- Shuts a mains isolator, set into the side wall of a cleanroom air shower, off from the filtered-air chamber behind that wall.
- Datum: the isolator's centre on the wall's inner face. The 304 stainless wall has a cut-out 64 wide and 84 high.
- The isolator's body is 54 wide and 66 high and reaches 54.8 mm in. Its four screws come through the wall at ±42 mm each way.
- Two conduits, 24 mm outside, come from above. Their axes lie 25 mm to either side and 38.8 mm from the wall; their ends, 160 mm up, must open inside.
- Each brings a five-core cable, one wired to the isolator's top and one to its bottom. The cores need loops, so that it can be wired in front of the wall.
- Chamber: clean air at 400 Pa, no leaks, no flaking coatings.
- Room: 68 mm to each side, 170 mm below.
- 200 a year.

The well has to be airtight and still leave room for looped cores. I fold it as one open tray from 1.2 mm sheet, so the only seams are its four corners and the rim on the wall. It is laser cut 304, like the wall: it welds to it and needs no coating that could shed into clean air. The small gaps and reliefs at the corners are filled with sealant.

The tray is 110 wide, 260 high and 80 mm deep. Its sides stand 55 mm from the centre, outside the isolator's screws at 42 mm, so those holes cannot leak into the chamber. The depth leaves 24 mm behind the isolator's body. There is 136 mm free above the body and 56 mm below it for the loops.

Two 24.2 mm holes in the top wall take the conduits, which reach almost 9 mm inside and are welded round.

Pressure hardly matters to the thickness: 400 Pa × 0.11 × 0.26 m² is 11 N on the back.

CAD program (build123d, mm):

```python
"""Isolator well.

The origin is the middle of the back's outer face: 80 in from the wall's inner face and 40 above the isolator's centre.
y is up, and z points to the wall. The seats count heights from the floor, with the isolator's centre at 1600.
"""

from build123d import *

WIDTH = 1700
SKIN = 1.2
OUTER_X = WIDTH / 2
CORNER_GAP = 0.2  # between the walls of a folded pan
UPPER_DECK_Z = 1980
CONDUIT_OVER = 10
ISOLATOR_Y = -420
ISOLATOR_WELL_W, ISOLATOR_WELL_DEEP, ISOLATOR_WELL_ZS = 110, 80, (1510, 1770)  # keeps the switch out of the pressure chamber
MAINS_CONDUIT_D = 24
MAINS_CONDUIT_YS = (ISOLATOR_Y + 25, ISOLATOR_Y - 25)
RIGHT = (1, 0, 0)
UP = (0, 0, 1)
DOWN = (0, 0, -1)
UNDER = (Align.CENTER, Align.CENTER, Align.MAX)
BOTH = (1, -1)


def at(x, y, z, way=UP, across=None):
    """A place whose z points along way; on a wall its y is up."""
    return Location(Plane((x, y, z), across or (RIGHT if way in (UP, DOWN) else Vector(UP).cross(Vector(way))), way))


def span(window):
    return window[1] - window[0]


def middle(window):
    return (window[0] + window[1]) / 2


ISOLATOR_WELL = at(OUTER_X - SKIN - ISOLATOR_WELL_DEEP, ISOLATOR_Y, middle(ISOLATOR_WELL_ZS), RIGHT)
MAINS_CONDUIT_X, MAINS_CONDUIT_ZS = 810, (ISOLATOR_WELL_ZS[1] - CONDUIT_OVER, UPPER_DECK_Z + CONDUIT_OVER)
MAINS_CONDUIT_FEET, MAINS_CONDUIT_TOPS = ([at(MAINS_CONDUIT_X, y, z, way) for y in MAINS_CONDUIT_YS] for z, way in zip(MAINS_CONDUIT_ZS, (DOWN, UP)))


def outline(*corners):
    """A closed sketch through (x, y) or (x, y, radius)."""
    with BuildSketch() as shape:
        Polygon(*[c[:2] for c in corners], align=None)
        for c in corners:
            if len(c) > 2:
                fillet(shape.vertices().sort_by_distance((c[0], c[1], 0))[0], c[2])
    return shape.sketch


def folded(t, *path):
    """The section of folded sheet that lies left of the path. A corner's third value is its inside radius; else that is t."""
    ways = [(Vector(b[:2]) - Vector(a[:2])).normalized() for a, b in zip(path, path[1:])]
    near, far = [], []
    for point, before, after in zip(path, [ways[0], *ways], [*ways, ways[-1]]):
        across = Vector(point[:2]) + Vector(UP).cross(before + after) * (t / (1 + before.dot(after)))
        r, turn = point[2] if len(point) > 2 else t, before.cross(after).Z
        radii = ((), ()) if abs(turn) < 1e-9 else ((r + t,), (r,)) if turn > 0 else ((r,), (r + t,))
        near.append((*point[:2], *radii[0]))
        far.append((across.X, across.Y, *radii[1]))
    return outline(*near, *far[::-1])


def channel(t, w, h, r=None):
    return folded(t, (-w / 2, h), (-w / 2, 0, r or t), (w / 2, 0, r or t), (w / 2, h))


def holes(seat, spots, d, depth=8):
    """Cuts a round hole along the z of each of the spots into the piece in hand, which sits at seat."""
    with Locations(*[seat.inverse() * s * Pos(0, 0, 2) for s in spots]):
        Cylinder(d / 2, depth + 2, align=UNDER, mode=Mode.SUBTRACT)


def pan(w, l, h, t, r=None):
    """Sheet on z = 0 with four walls folded up, and a relief in each corner."""
    relief = (r or t) + 1.5 * t
    with BuildPart() as tray:
        for plane, across, along in ((Plane.XZ, w, l), (Plane.YZ, l, w)):
            extrude(plane * channel(t, across, h, r), along / 2 - relief, both=True)
            with BuildSketch(plane):
                with Locations(*[(s * (across - t) / 2, (h + relief) / 2) for s in BOTH]):
                    Rectangle(t, h - relief)
            extrude(amount=along / 2 - t - CORNER_GAP, both=True)
    return tray.part


with BuildPart() as well:
    add(pan(ISOLATOR_WELL_W, span(ISOLATOR_WELL_ZS), ISOLATOR_WELL_DEEP, SKIN))
    holes(ISOLATOR_WELL, MAINS_CONDUIT_FEET, MAINS_CONDUIT_D + 0.2, 2 * CONDUIT_OVER)

result = well.part
```
